Design the upper jaw of snap-setting pliers. It carries a punch at its tip and is held between the cheeks of a sheet-steel handle. Datum: the lower jaw's pivot, x rearward along the plane of the snap, y upward.

- Punch: axis at x = -58, seat 14.4 above the snap plane, both then turned 0.9 degrees about the datum toward that plane. Its foot is 11 mm across, with a 4 mm spigot 1.2 long. Load 2.5 kN, upward.
- Cheeks: 5.30 mm apart, which this jaw must hold within 0.02. Their front edge runs from (-14.4, 31) through (-17.1, 24.4) and (-20.3, 10.5) to (-20.7, 3.7); whatever is thicker stays ahead of it.
- Two rivets, 6.2 mm as set, at (-8, 15.5) and (18, 2).
- Lower jaw's eye: turns about the datum and reaches up to y = 6.3 when closed.
- Handle's back: inner face 20.7 mm from the datum, falling 24.6 degrees toward the rear.

The punch and jaw are hardened together. Damp air, oiled. 50,000 a year.

The punch's 2.5 kN acts about 63 mm ahead of the rivets' midpoint, and the rivets are only 29.3 mm apart: a couple of 2500 × 63 / 29.3 = 5.4 kN on them. The tang that carries this is just 5.3 mm thick, so the jaw is drop forged in 42CrMo4 and hardened to 50 HRC.

Over the lower jaw's eye the tang is relieved in one wide arc, of 16 mm radius, which leaves it 12 mm deep without a sharp notch. Its back is round and stays more than 1 mm clear of the handle, so that the rivets alone place the jaw.

The forging parts in the middle plane, with 5 degrees of draft. The tip has stock for milling the seat flat, and a boss of 6 mm radius that widens it to both sides. The seat ends 3.8 mm ahead of the punch's axis, at the jaw's nose, and 5.0 mm behind it, at the first tooth gap. The 11 mm foot thus overhangs by 1.7 and 0.5 mm, and can be welded only along its two sides; the load presses it onto the seat. A 4.1 mm pilot hole takes the punch's spigot and places it for welding. The flats are ground to 5.30 after hardening. Nine tooth gaps are milled behind the punch.

CAD program (CadQuery, mm):

```python
"""Fixed jaw."""

from math import cos, radians, sin, tan
import cadquery as cq

GAP, PLAY = 2.65, 0.15  # from the middle plane to the inside of the cheeks, which the fixed jaw's ground tang spaces; the moving jaw's play on each side, more than formed cheeks stray
PLATE = 2 * (GAP - PLAY)
RIVET_HOLE = 6.2
DRAFT, FORGED_EDGE, BITE_WIDTH = 5, 0.8, 9
DIE_REACH, SEAT_Y, SEAT_END = -58, 14.4, 7  # axis of punch and die; their seats on the tips, whose milling runs out so far behind it, in the first tooth gap
SEAT_LEAN = 0.9  # each seat is turned about the jaw's pivot, so that punch and die are in line on a set snap, not when they touch
TIP_Y, BOSS_R = 12.5, 6
TEETH, TOOTH_PITCH, ROOT_R = 9, 3.1, 0.5
FIRST_TOOTH, TEETH_LEAN = -7, 13  # degrees from the crown: the first root, and the way that all roots point
BITE_R, BITE_X, BITE_Y = 36, -46, 15.6  # arc through the roots of the teeth, and its crown
SWELL_AT, SWELL_SIZE, SWELL_TURN, SWELL_BLEND = (-46, 10.5), (22.5, 8.5), -9, 7  # the swelling that carries the teeth
SPINE_AT, SPINE_LENGTH, SPINE_TURN = (-18.3, 26.8), 49, -24.5  # the tang's round back
TANG_RIVETS = [(-8, 15.5), (18, 2)]
FIXED_JAW = [(-63.5, TIP_Y, 1.2), (-44, 13, 34), (-27, 6.8, 6), (-23, 6.5, 2), (-20.5, 3.8, 2), (-12, 4, 5), (4, 11.4, 16),
             (15.5, -5, 8), (25, -8.5, 4), (31, 4.4, 4), (-17, 26.3, 1.5), (-17, 31.3, 2.5), (-32, 31.3, 50), (-52, 24, 35), (-60, 16.7, 10)]
PILOT_D = 4.1
PILOT = 1.5
PILOT_POINT = PILOT_D / 2 / tan(radians(70))  # left by a drill of 140 degrees
PILOT_HOLE = [(0, 0, 0), (PILOT_D / 2, 0, 0), (PILOT_D / 2, -PILOT, 0), (0, -PILOT - PILOT_POINT, 0)]


def outline(corners, plane="XY"):
    """A closed polygon of (x, y, corner radius)."""
    line = cq.Workplane(plane)
    points = [cq.Vector(x, y, 0) for x, y, _ in corners]
    for i, (_, _, radius) in enumerate(corners):
        corner = points[i]
        back = (points[i - 1] - corner).normalized()
        ahead = (points[(i + 1) % len(points)] - corner).normalized()
        half = back.getAngle(ahead) / 2
        start = corner + back * (radius / tan(half))
        end = corner + ahead * (radius / tan(half))
        line = line.lineTo(start.x, start.y) if i else line.moveTo(start.x, start.y)
        if radius:
            middle = corner + (back + ahead).normalized() * (radius / sin(half) - radius)
            line = line.threePointArc((middle.x, middle.y), (end.x, end.y))
    return line.close()


def seat():
    """Where the punch stands on the jaw's tip; z points at the lower jaw."""
    return (cq.Location((0, 0, 0), (0, 0, 1), SEAT_LEAN)
            * cq.Location((DIE_REACH, SEAT_Y, 0))
            * cq.Location((0, 0, 0), (1, 0, 0), 90))


def tooth_roots():
    turns = [radians(FIRST_TOOTH) + k * TOOTH_PITCH / BITE_R for k in range(TEETH)]
    return [(BITE_X + BITE_R * sin(turn), BITE_Y - BITE_R + BITE_R * cos(turn)) for turn in turns]


def drafted(corners, height):
    return outline(corners).extrude(height, taper=DRAFT)


def turned(corners):
    """A half section (r, z, corner radius), revolved about z."""
    return outline(corners, "XZ").revolve(360, (0, 0, 0), (0, 1, 0))


def jaw_forging():
    sections = []
    for slope in map(radians, (10, 20, 30, 40, 50)):
        grow, drop = SWELL_BLEND * (sin(radians(50)) - sin(slope)), SWELL_BLEND * (cos(slope) - cos(radians(50)))
        section = cq.Workplane("XY", origin=(*SWELL_AT, BITE_WIDTH / 2 - drop)).ellipse(
            SWELL_SIZE[0] + grow / 2, SWELL_SIZE[1] + grow, rotation_angle=SWELL_TURN)
        sections.append(section.val())
    swelling = cq.Workplane(obj=cq.Solid.makeLoft(sections))
    foot = cq.Workplane(obj=cq.Solid.extrudeLinear(sections[0], [], cq.Vector(0, 0, -(PLATE / 2 - 0.1))))
    boss = cq.Workplane("XY", origin=seat().toTuple()[0]).sphere(BOSS_R)
    plate = drafted(FIXED_JAW, GAP).faces(">Z").edges().fillet(FORGED_EDGE)

    half = swelling.union(foot).union(boss).intersect(drafted(FIXED_JAW, BOSS_R + 1)).union(plate)
    spine = (
        turned([(0, SPINE_LENGTH + GAP, 0), (GAP - 0.05, SPINE_LENGTH + GAP, GAP - 0.1), (GAP - 0.05, -GAP, GAP - 0.1), (0, -GAP, 0)])
        .rotate((0, 0, 0), (0, 1, 0), 90)
        .rotate((0, 0, 0), (0, 0, 1), SPINE_TURN)
        .translate((*SPINE_AT, 0))
    )
    return half.union(half.mirror("XY")).union(spine)


jaw = jaw_forging()

tooth = (
    outline([(0, 0, ROOT_R), (-5, -5, 0), (5, -5, 0)])
    .extrude(BITE_WIDTH, both=True)
    .rotate((0, 0, 0), (0, 0, 1), -TEETH_LEAN)
)
for root in tooth_roots():
    jaw = jaw.cut(tooth.translate((*root, 0)))

jaw = jaw.cut(cq.Workplane("XY").pushPoints(TANG_RIVETS).circle(RIVET_HOLE / 2).extrude(BITE_WIDTH, both=True))

jaw = jaw.cut(cq.Workplane(cq.Plane(seat())).box(2 * SEAT_END, 3 * BOSS_R, 4, centered=(True, True, False)))
jaw = jaw.cut(cq.Workplane(obj=turned(PILOT_HOLE).val().moved(seat())))

result = jaw
```
